- Four of these carry the lid over a traction battery and hold it at a set height. 400 a year.
- Datum: the top of the battery box's floor, a 2 mm steel sheet with a 10 mm hole for each pillar.
- The lid's underside must lie 93.5 mm above the datum, so that its rubber feet are squeezed by 1.5 mm onto the battery.
- The lid is 2 mm sheet with a 6.6 mm hole over each pillar. An M6 × 12 screw comes down through it, and is undone whenever the battery is taken out.
- The battery's side is 23 mm from the pillar's axis.
- Load: the 32 kg battery thrown upward at 3 g, shared by four pillars.
- The box is drained, but damp.

Each pillar takes 32 × 9.81 × 3 / 4 = 235 N of pull, which is little for any steel bar. Handling and the thread set the size. A 16 mm bar leaves 5 mm of metal round an M6 thread and a broad seat for the lid, and it stays 15 mm from the battery.

The bar is bright S235, which can be welded to the box. Bare, it would rust in the damp, so it is powder-coated together with the box after welding. A plug keeps the powder out of the thread, and grease on the screw then keeps the thread from rusting. At the foot a spigot of 9.8 mm diameter and 2 mm length drops into the floor's hole. It places the pillar for welding and ends flush with the underside. The shoulder above it sets the height, 93.5 mm to the top face.

The thread is 14 mm deep. The screw enters by 10 mm, so it clamps the lid before it can touch the bottom.

CAD program (FreeCAD, mm):

```python
"""Lid pillar."""

import FreeCAD as App
import Part
from FreeCAD import Vector

SHEET = 2
PACK, PACK_PAD = (350, 490, 82), 3
LID_GAP = 8.5
PILLAR_TAP = (6, 1, 14)  # d, pitch, depth
PILLAR_HEIGHT, PILLAR_SPIGOT = PACK_PAD + PACK[2] + LID_GAP, 10
PILLAR_D = 16
EDGE = 0.5


def section(points):
    """A half section (r, z), to be revolved about z."""
    corners = [Vector(r, 0, z) for r, z in points]
    return Part.Face(Part.makePolygon(corners + corners[:1]))


def tap_drill(tap):
    """Diameter and full depth of a blind tapped hole's drill."""
    d, pitch, depth = tap
    return round(round((d - pitch) / 0.05) * 0.05, 2), depth + 2 * pitch


def tapped(shape, tap, z):
    """Blind tapped hole from z downwards."""
    d, pitch, depth = tap
    core, deep = tap_drill(tap)
    shape = shape.cut(Part.makeCylinder(d / 2, depth, Vector(0, 0, z - depth)))
    return shape.cut(Part.makeCylinder(core / 2, deep, Vector(0, 0, z - deep)))


spigot_r = (PILLAR_SPIGOT - 0.2) / 2
pillar_r = PILLAR_D / 2

profile = section([
    (0, -SHEET),
    (spigot_r - EDGE, -SHEET),
    (spigot_r, -SHEET + EDGE),
    (spigot_r, 0),
    (pillar_r - EDGE, 0),
    (pillar_r, EDGE),
    (pillar_r, PILLAR_HEIGHT - EDGE),
    (pillar_r - EDGE, PILLAR_HEIGHT),
    (0, PILLAR_HEIGHT),
])
pillar = profile.revolve(Vector(0, 0, 0), Vector(0, 0, 1), 360)

result = tapped(pillar, PILLAR_TAP, PILLAR_HEIGHT)
Part.show(result)
```
